Four batteries of 3.7 kg stand side by side on the flat steel floor of a mower that climbs and jolts, and this piece keeps the row from sliding rearward with up to 435 N, three times its weight. Taking the row's rear face, its middle and the floor's top as datum, the row is 404 mm wide and 95 mm high, a 6 mm foam pad squeezed to 4 lies along its front, two M6 floor screws with 10.5 mm heads are available 11.7 mm behind it at 150 mm to each side, and the floor ends 29 mm behind. The batteries must lift out over the piece, with 34 mm free above them; 200 are needed a year.

An angle does the whole job: one laser-cut strip of 2 mm S235 with one fold, powder coated. It uses the two floor screws that are there, so it adds no holes to the floor.

The upright wall stands 26 mm high. That catches the cases, yet a battery lifted within its 34 mm of headroom still passes over. If all 435 N acts at the top edge, the fold sees 435 × 24 = 10.4 N m over a 374 mm width, about 42 MPa.

The width leaves the row's outer corners free by 15 mm a side but still backs 83 of the 98 mm of each end battery. The foot runs 25 mm back, 4 mm short of the floor's edge. Its holes leave about 2 mm between the screw heads and the inside of the bend.

CAD program (CadQuery, mm):

```python
"""Battery stop, in the machine's frame: x runs to the rear, y to the right, z up.

The brief's datum lies at x = 582, y = 0, z = 391.5.
"""

from math import sqrt
import cadquery as cq

LEFT, RIGHT = -1, 1
SIDES = (LEFT, RIGHT)
CLEAR = {3: 3.4, 4: 4.5, 5: 5.5, 6: 6.6, 8: 9, 10: 11, 12: 13.5, 16: 17.5}  # clearance holes
PANEL = 2
PLATE = 6
WELD_GAP = 0.1
CAGE_D = 35
RAIL_Z = 372
TAIL_X = 640
TAB_HOLE = 33
FLOOR_Z = RAIL_Z + CAGE_D / 2
FLOOR_REAR = 611
FLOOR_TAB_Y = 150
BULKHEAD_STEP_X = 425
BATTERY, FOAM_T = (151, 98, 95), 4  # 12 V 12 Ah; foam between the cases takes up their tolerance
BATTERY_X, BATTERY_PITCH = BULKHEAD_STEP_X + PANEL + FOAM_T + BATTERY[0] / 2, BATTERY[1] + FOAM_T
PACK_Y = 1.5 * BATTERY_PITCH + BATTERY[1] / 2


def chord(d, off):
    """Half the chord of a tube at a distance from its axis."""
    return sqrt((d / 2) ** 2 - off**2)


FLOOR_TOP = FLOOR_Z + PANEL
FLOOR_TAB_OFF = chord(CAGE_D, CAGE_D / 2 - PLATE) + WELD_GAP
FLOOR_SCREWS = [(TAIL_X - FLOOR_TAB_OFF - TAB_HOLE, s * FLOOR_TAB_Y) for s in SIDES]

# Holds the batteries against their front pad; it shares the floor's rear screws
wall, foot = BATTERY_X + (BATTERY[0] + PANEL) / 2, FLOOR_TOP + PANEL / 2
front, back = wall - PANEL / 2, wall + PANEL / 2
bottom, top = foot - PANEL / 2, foot + PANEL / 2

stop = (
    cq.Workplane("XZ")
    .polyline([
        (front, foot + 25),
        (front, bottom),
        (FLOOR_REAR - 4, bottom),
        (FLOOR_REAR - 4, top),
        (back, top),
        (back, foot + 25),
    ])
    .close()
    .extrude(PACK_Y - 15, both=True)
)

# The bend: inside radius equal to the sheet's thickness
stop = stop.edges(cq.selectors.NearestToPointSelector((back, 0, top))).fillet(PANEL)
stop = stop.edges(cq.selectors.NearestToPointSelector((front, 0, bottom))).fillet(2 * PANEL)

screws = (
    cq.Workplane("XY", origin=(0, 0, foot))
    .pushPoints(FLOOR_SCREWS)
    .circle(CLEAR[6] / 2)
    .extrude(12, both=True)
)

result = stop.cut(screws)
```
